Two cable conduits bow up from a robot's lower arm and must be caught beside the forearm, clear of the elbow. Design the support that holds them there.

Datum: the elbow axis; x forward, y left, z up, in mm.

- Mounting face on the forearm: y 84, looking left, with M8 threads at x 492, z 186 and 216.
- Conduit clamps: a stack 84 high, its 66 x 30 foot centred at x 243, y 362, z 126. The foot faces left, turned 20° toward the front. The conduits rise forward through it at 40°. Two M6 screws, 52 apart across the conduits, hold it.
- Integrators want a place for one more such clamp, for gripper hoses, between the forearm and this stack.
- Pull of the conduits: 100 N in any direction.
- Clean room; 150 a year.

The clamp sits 278 mm out from the forearm's face and 249 mm behind its bolts. One strip of 6 mm S235 steel, laser-cut and bent twice, gets there without welding.

A short foot lies on the forearm. The first bend, 90°, leads straight out to y 258. The second turns 70° to the rear, so that the long arm already faces the way the clamps need.

The foot and the outward leg are 60 mm wide. From the foot's bend to the middle of the clamp stack is 410 mm, so 100 N makes 41 N m at most. On a section modulus of 360 mm³ that is 114 MPa, under half of the steel's 235 MPa yield.

Beyond the second bend the arm is cut to a profile: it dips, then widens into a slanted pad under the conduit clamps. Two M6 threads there lie square to the 40° slope of the conduits. Two more, halfway along, take the integrator's clamp. Threads in the plate itself save loose nuts. It is painted black.

The part in OpenSCAD (millimetres):

```openscad
// Outrigger.

$fn = 96;

FOREARM_RISE = 180;
BRACKET = 6;  // bent steel brackets, and the radius inside their bends
BRACKET_BEND = 8;
TUBE_PAD = 84;
CLAMP_HOLES = [26, -26];
CLAMP_THREAD = 6;
BOLT_CLEARANCE = 9;
BRACKET_BOSSES = [[492, FOREARM_RISE + 36], [492, FOREARM_RISE + 6]];

MID = BRACKET / 2;
OUTRIGGER_KNEE = [520, 258];
OUTRIGGER_TURN = 160;
OUTRIGGER_WAY = [cos(OUTRIGGER_TURN), sin(OUTRIGGER_TURN)];
OUTRIGGER_UNDER = 171;
OUTRIGGER_WIDTH = 60;
OUTRIGGER_ROOT = 14;
OUTRIGGER_CLAMP = [296, 126];  // the clamp's place along the arm and its height
OUTRIGGER_SLOPE = 40;  // how steeply the conduits rise through it
USER_CLAMP = [172, 102];  // two spare threads on the outrigger take a clamp for the gripper's hoses

eps = 1;  // overlap of joined pieces, and of cutters past the faces they open

OUTRIGGER_ARM = [
    [OUTRIGGER_ROOT - eps, OUTRIGGER_UNDER],
    [OUTRIGGER_ROOT, OUTRIGGER_UNDER],
    [138, 126, 8], [124, 96, 10], [178, 72, 12], [220, 94, 20], [282, 90, 12],
    [331, 148, 10], [308, 162, 10], [262, 132, 20], [178, 132, 30],
    [OUTRIGGER_ROOT, OUTRIGGER_UNDER + OUTRIGGER_WIDTH],
    [OUTRIGGER_ROOT - eps, OUTRIGGER_UNDER + OUTRIGGER_WIDTH]
];

// the corners of the bent strip's middle line
OUTRIGGER_PATH = [
    [476, TUBE_PAD + MID],
    [OUTRIGGER_KNEE.x, TUBE_PAD + MID],
    OUTRIGGER_KNEE,
    OUTRIGGER_KNEE + OUTRIGGER_WAY * OUTRIGGER_ROOT
];

function xy(p) = [p.x, p.y];
function unit(v) = v / norm(v);
function turn(a, b) = a.x * b.y - a.y * b.x;

// The arc that rounds the corner at here, between the corners before and after it.
function arc(before, here, after, r) =
    let (a = unit(here - before),
         b = unit(after - here),
         side = sign(turn(a, b)),
         sweep = acos(a * b),
         centre = here + unit(b - a) * r / cos(sweep / 2),
         start = atan2(a.y, a.x) - side * 90,
         n = ceil($fn * sweep / 360))
    [for (i = [0 : n]) centre + r * [cos(start + side * sweep * i / n), sin(start + side * sweep * i / n)]];

// A face through corners [x, y] or [x, y, radius].
module outline(corners) {
    n = len(corners);
    polygon([
        for (k = [0 : n - 1])
            each len(corners[k]) < 3
                ? [corners[k]]
                : arc(xy(corners[(k + n - 1) % n]), xy(corners[k]), xy(corners[(k + 1) % n]), corners[k][2])
    ]);
}

// One side of a bent strip: hand is 1 for the left of its path, -1 for the right.
function flank(path, hand) =
    let (last = len(path) - 1,
         legs = [for (k = [0 : last - 1]) unit(path[k + 1] - path[k])])
    [for (k = [0 : last])
        let (a = legs[max(k - 1, 0)],
             b = legs[min(k, last - 1)],
             s = a + b,
             corner = path[k] + [-s.y, s.x] * hand * BRACKET / 2 / (1 + a * b),
             bend = turn(a, b) * hand)
        abs(bend) > 1e-6
            ? [corner.x, corner.y, BRACKET_BEND + (bend < 0 ? BRACKET : 0)]
            : corner];

module section(path) {
    left = flank(path, 1);
    outline(concat(flank(path, -1), [for (k = [len(left) - 1 : -1 : 0]) left[k]]));
}

// Places children on the arm: x along it, y up, z out of its face.
module on_arm() {
    translate([OUTRIGGER_KNEE.x, OUTRIGGER_KNEE.y, 0])
        rotate([90, 0, OUTRIGGER_TURN])
            children();
}

module clamp_threads(at, angle = 0) {
    translate([at.x, at.y, 0])
        rotate(angle)
            for (x = CLAMP_HOLES)
                translate([x, 0, 0])
                    cylinder(d = CLAMP_THREAD, h = BRACKET + 2 * eps, center = true);
}

difference() {
    union() {
        translate([0, 0, OUTRIGGER_UNDER])
            linear_extrude(OUTRIGGER_WIDTH)
                section(OUTRIGGER_PATH);
        on_arm()
            linear_extrude(BRACKET, center = true)
                outline(OUTRIGGER_ARM);
    }

    for (boss = BRACKET_BOSSES)
        translate([boss.x, TUBE_PAD + BRACKET + eps, boss.y])
            rotate([90, 0, 0])
                cylinder(d = BOLT_CLEARANCE, h = BRACKET + 2 * eps);

    on_arm() {
        clamp_threads(OUTRIGGER_CLAMP, 90 - OUTRIGGER_SLOPE);
        clamp_threads(USER_CLAMP);
    }
}
```
